- Top skin of a lift frame: two box arms joined by a cross beam in front.
- Datum: centre line, and y rearward from the frame's front face.
- Arms: sides 440 and 540 off centre, 6 mm plates. The top rises 0.3 per mm to y 1,160 and is level from there to the pivots at y 1,950.
- Front corners run at 45° from 454 off centre to 540 at y 86.
- A hood 868 wide over its trim lies between the arms. It starts at y 146 with rounded corners.
- Hoses are drawn into each finished arm near y 1,740. A 96 × 182 plate with four M6 screws, 64 × 156 apart, closes that place.
- Bending: up to 15 kN·m in each arm, 163 deep.
- Outdoors, hit by branches. 25 a year.

One U-shaped plate covers the beam and both arms, so no butt weld crosses the inside corners where arms and beam meet. It is 6 mm S355, laser cut, with one 16.7° bend in each leg at the knee.

As the upper flange of an arm it is 100 × 6 mm. Ignoring the side plates, 15 kN·m over 157 mm between flange centres puts 96 kN in it, or about 160 MPa.

The inside corners have a radius of 100, which spreads the stress and follows the hood. The gap beside the hood is 6 mm.

Each leg has an 84 × 132 opening for drawing in the hoses. It leaves 8 mm at each edge, over the side plates. The moment is small so near the pivot, and the M6 threads are cut straight into the plate.

The part in CadQuery (millimetres):

```python
"""Arm top. One plate covers the upper beam and both arms."""

import math
import cadquery as cq

PLATE = 6
BEND_R = 14
KNEE_Y, TOP, RISE = 1160, 1170, 0.3
SLOPE = math.degrees(math.atan(RISE))
COS, SIN = math.cos(math.radians(SLOPE)), math.sin(math.radians(SLOPE))
PIVOT = (1950, 1085)
ARM_IN = 440
ARM_OUT = 540
POST_OUT = ARM_IN + PLATE
CORNER_Y, BAY_Y, BAY_R = 86, 132, 100  # end of the cut corners; the bay that the hood lies in
ARM_PORT_Y = (1700, 1780)
UNION_Y = sum(ARM_PORT_Y) / 2
UNION_SCREWS = (64, 156)
ARM_X = (ARM_IN + ARM_OUT) / 2


def setback(angle):
    """From the sharp corner of a bend's outer faces to where the bend begins."""
    return (BEND_R + PLATE) * math.tan(math.radians(angle / 2))


def both(*half):
    """The corners of an outline that is symmetric about v, from those of one half."""
    return [*half, *((-u, v) for u, v in half[::-1])]


def down(y):
    """v on the slope above y."""
    return (y - KNEE_Y) / COS


back = setback(SLOPE)


def bend(radius, angle):
    """The point (y, z) on the knee's bend, at an angle back from its level end."""
    a = math.radians(angle)
    return (KNEE_Y + back - radius * math.sin(a), TOP - PLATE - BEND_R + radius * math.cos(a))


# The plane of the sloping top; v runs up the slope from the knee.
slope = cq.Plane(origin=(0, KNEE_Y, TOP), xDir=(1, 0, 0), normal=(0, -SIN, COS))
plate = (
    cq.Workplane(slope)
    .polyline(both((POST_OUT + 8, down(0)), (ARM_OUT, down(CORNER_Y)), (ARM_OUT, -back), (ARM_IN, -back), (ARM_IN, down(BAY_Y))))
    .close()
    .extrude(-PLATE)
)
for y, radius in ((0, 20), (CORNER_Y, 5), (BAY_Y, BAY_R)):
    plate = (
        plate.edges()
        .filter(lambda e: abs(e.Length() - PLATE) < 0.01 and abs(e.Center().y - y) < 2)
        .fillet(radius)
    )

outer = BEND_R + PLATE
for x in (-ARM_X, ARM_X):
    arm = (
        cq.Workplane("YZ", origin=(x, 0, 0))
        .moveTo(*bend(outer, SLOPE))
        .threePointArc(bend(outer, SLOPE / 2), bend(outer, 0))
        .lineTo(PIVOT[0], TOP)
        .lineTo(PIVOT[0], TOP - PLATE)
        .lineTo(*bend(BEND_R, 0))
        .threePointArc(bend(BEND_R, SLOPE / 2), bend(BEND_R, SLOPE))
        .close()
        .extrude((ARM_OUT - ARM_IN) / 2, both=True)
    )
    union = cq.Workplane("XY", origin=(x, UNION_Y, TOP - PLATE))
    window = union.rect(84, 132).extrude(PLATE).edges("|Z").fillet(10)  # the hoses are drawn in here
    screws = union.rect(*UNION_SCREWS, forConstruction=True).vertices().circle(6 / 2).extrude(PLATE)
    plate = plate.union(arm.cut(window).cut(screws))

result = plate
```
